- A stamp stands on two of these, one under each leg channel. Each closes the channel, carries a return spring and ends the leg's stroke.
- Datum: stamp centre on the paper, x outward, z up, mm.
- Steel base, z 2.0 to 3.2: window x 26.1 to 32.1 at its outside, y ±16.9. The window continues up the side (outside x 36, bend R7) at y ±11.1 to z 10.6.
- Frame: channel x 26.3 to 34.8, y ±9.9. Beyond it the posts rest on the steel at z 3.2 and are solid to z 10.6 round x 29.3, y ±13.7.
- Print opening: its side is at x 23.5 in steel and frame, with a notch 1 wide and 0.5 deep at y 0 that marks the print's middle. The foot must not cover either.
- Leg: plastic end x 26.6 to 32.5 must stop at z 4.7, with up to 50 N. A steel strip and a shoe outside it, to x 34.6, must not strike.
- Spring guide: head 4.4 across, 1 thick, underside at z 2.0, at x 30.2 and y 5 on the right foot, y -5 on the left one as seen from its own side. Spring force 9.8 N.
- Must not slip on paper or mark it.
- 200,000 a year.

One foot for both sides saves a mould, so it is symmetrical front to rear and has two guide pockets, of which each side uses one. They are 4.6 mm wide and 2.7 mm deep.

It is an ABS moulding from a plain two-plate mould. The base lies under the steel and reaches up through the window to the posts. Two 2.2 mm screws at y ±13.7 then clamp the steel between foot and frame. The one nearer the spring carries 9.8 x 18.7 / 27.4 = 6.7 N from it. When the leg is pressed home with the stamp held in the hand, no table backs the foot, and each screw takes up to 50 / 2 = 25 N more: 31.7 N in all. Their heads are sunk, with 0.9 mm of plastic above them, which is thin but lightly loaded: round the 4.2 mm head the shear is 31.7 / (3.14 x 4.2 x 0.9) = 2.7 MPa, little for ABS.

The floor at z 4.7 stops the plastic leg. Outside x 32 it drops to 3.0, so strip and shoe stay 1.7 mm clear. A thin outer wall fills the steel's side window up to z 10.4. Shallow recesses take two rubber soles, which stand 0.4 mm proud and carry the stamp.

CAD program (OpenSCAD, mm):

```openscad
// Foot. Screwed to both frame halves, with the steel between. It plugs the leg's channel, seats the spring and stops the stroke.

$fn = 96;

EPS = 0.01;  // overlap of cutters
DRAFT = 0.6;
PLAY = 0.2;  // running clearance
SEAM = 0.1;  // between pieces that stand still
SCREW_D = 2.2;
SCREW_HEAD_D = 4.2;
FRAME_X = 36;
CLAD_T = 1.2;
CLAD_R = 7;
CLAD_Z0 = 2;
CLAD_Z1 = 66.5;
BODY_X = FRAME_X - CLAD_T;
BODY_Z0 = CLAD_Z0 + CLAD_T;
BOW_Y = 29;
TRACK_X = 23.5;
RAIL_Z = 4.5;
MARK_W = 1;
CHANNEL_X0 = 26.3;
CHANNEL_Y = 9.9;
FLOOR_Z = 4.7;
FOOT_Z0 = 0.4;
FOOT_Z1 = 10.4;
HEEL_Y = 10.9;
HEEL_R = 1.5;
FOOT_SCREW_AT = [29.3, 13.7, 2.3];
BOSS_ANGLE = 25;
BOSS_Y = FOOT_SCREW_AT[1] + 3;
SOLE = [4, 5];
SOLE_R = 1.5;
SOLE_T = 0.8;
SOLE_AT = [26.2, 18.2];
SPRING_X = 30.2;
SPRING_Y = 5;
GUIDE_HEAD_D = 4.4;
GUIDE_HEAD_T = 1;
SPRING_Z = CLAD_Z0 + GUIDE_HEAD_T;

// A closed outline from its right half.
function both(points) = concat(
    points,
    [for (i = [len(points) - 1 : -1 : 0]) [-points[i][0], points[i][1]]]
);

// A box from -y to y.
module block(x0, x1, y, z0, z1) {
    translate([x0, -y, z0])
        cube([x1 - x0, 2 * y, z1 - z0]);
}

// A cylinder on each side, at y and -y.
module pins(x, y, d, z0, z1) {
    for (side_y = [-y, y])
        translate([x, side_y, z0])
            cylinder(d = d, h = z1 - z0);
}

// The frame seen from the front, inset from the cladding's outside.
module hoop(inset) {
    hull()
        for (x = [CLAD_R - FRAME_X, FRAME_X - CLAD_R], z = [CLAD_Z0 + CLAD_R, CLAD_Z1 - CLAD_R])
            translate([x, 0, z])
                rotate([90, 0, 0])
                    cylinder(r = CLAD_R - inset, h = 2 * BOW_Y, center = true);
}

// Where a foot reaches through the steel: up the side, and wider in the base for its screws.
module foot_window() {
    x = FRAME_X - CLAD_R;
    z = CLAD_Z0 + CLAD_R;
    rotate([90, 0, 0])
        linear_extrude(height = 2 * BOSS_Y, center = true)
            polygon([[CHANNEL_X0, 0], [x + z * tan(BOSS_ANGLE), 0], [x, z], [CHANNEL_X0, z]]);
    block(x, FRAME_X + 1, HEEL_Y, 0, FOOT_Z1 + EPS);
}

// The foot's plan, run from z0 to z1.
module base(z0, z1) {
    translate([0, 0, z0])
        linear_extrude(height = z1 - z0)
            polygon([for (p = both(plan)) [p[1], p[0]]]);
}

plan = [[22.5, TRACK_X], [21.3, FRAME_X - CLAD_R], [14, 32.4], [12, 32.4]];

// The heel's flank leans in, and an arc rounds it into the top.
lean = atan((0.3 - SEAM) / (FOOT_Z1 - 5.5));
arc_y = HEEL_Y - 0.3 - HEEL_R * (1 - sin(lean)) / cos(lean);
arc = [
    for (i = [0 : 24])
        let (a = lean + (90 - lean) * i / 24)
        [arc_y + HEEL_R * cos(a), FOOT_Z1 - HEEL_R + HEEL_R * sin(a)]
];
side = both(concat(
    [[11.8, 0], [11.8, FOOT_Z0], [12, CLAD_Z0], [11.8, 4.5], [HEEL_Y - SEAM, 5.5]],
    arc
));
x = CHANNEL_X0 + PLAY;
y = CHANNEL_Y - SEAM;
back = [
    [CHANNEL_X0, 0], [FRAME_X - 1, 0], [FRAME_X - 1, FOOT_Z0],
    [FRAME_X, CLAD_Z0], [FRAME_X - 0.09, FOOT_Z1], [CHANNEL_X0, FOOT_Z1]
];

// the screws' boss stays within the base, so that it draws
module boss() {
    intersection() {
        base(FOOT_Z0, FLOOR_Z);
        block(x, FRAME_X, BOSS_Y + EPS, FOOT_Z0, FLOOR_Z);
    }
}

module heel() {
    intersection() {
        rotate([90, 0, 90])
            linear_extrude(height = FRAME_X + 1)
                polygon(side);
        rotate([90, 0, 0])
            linear_extrude(height = 2 * BOW_Y, center = true)
                polygon(back);
        block(x, FRAME_X + 1, BOW_Y, FOOT_Z0, FOOT_Z1);
    }
}

// the leg's room
module room() {
    length = BODY_X + SEAM;
    width = 2 * CHANNEL_Y;
    height = FOOT_Z1 - SPRING_Z;
    inset = height * tan(DRAFT);
    floor_size = [length - 2 * inset, width - 2 * inset];
    difference() {
        translate([length / 2, 0, SPRING_Z])
            linear_extrude(height = height + EPS, scale = [length / floor_size[0], width / floor_size[1]])
                square(floor_size, center = true);
        block(0, SPRING_X + 1.8, BOW_Y, 0, FLOOR_Z);
    }
}

module groove() {
    translate([BODY_X - 2, 0, 0])
        rotate([90, 0, 90])
            linear_extrude(height = FRAME_X - BODY_X + 2)
                polygon(both([[9, 0], [3, 1.4]]));
}

// The print's middle, notched into the side of the opening.
module side_mark() {
    translate([TRACK_X, 0, 0])
        cylinder(d = MARK_W, h = RAIL_Z, $fn = 4);
}

module soles() {
    for (sole_y = [-SOLE_AT[1], SOLE_AT[1]])
        translate([SOLE_AT[0], sole_y, 0])
            linear_extrude(height = SOLE_T)
                offset(r = SOLE_R)
                    square([SOLE[0] - 2 * SOLE_R, SOLE[1] - 2 * SOLE_R], center = true);
}

screw_x = FOOT_SCREW_AT[0];
screw_y = FOOT_SCREW_AT[1];
screw_z = FOOT_SCREW_AT[2];

difference() {
    union() {
        base(FOOT_Z0, BODY_Z0);
        boss();
        heel();
    }
    difference() {
        hoop(0);
        foot_window();
    }
    difference() {
        hoop(CLAD_T);
        block(0, FRAME_X, y, 0, CLAD_Z1);
    }
    room();
    groove();
    block(x + 1.5, BODY_X - 2.8 + EPS, 1.3, CLAD_Z0, FLOOR_Z + EPS);
    // Counterbores and holes for a foot's screws.
    pins(screw_x, screw_y, SCREW_HEAD_D + PLAY, 0, screw_z);
    pins(screw_x, screw_y, SCREW_D + SEAM, 0, FLOOR_Z + EPS);
    side_mark();
    pins(SPRING_X, SPRING_Y, GUIDE_HEAD_D + PLAY, CLAD_Z0, FLOOR_Z + EPS);  // for the guide's head
    soles();
}
```
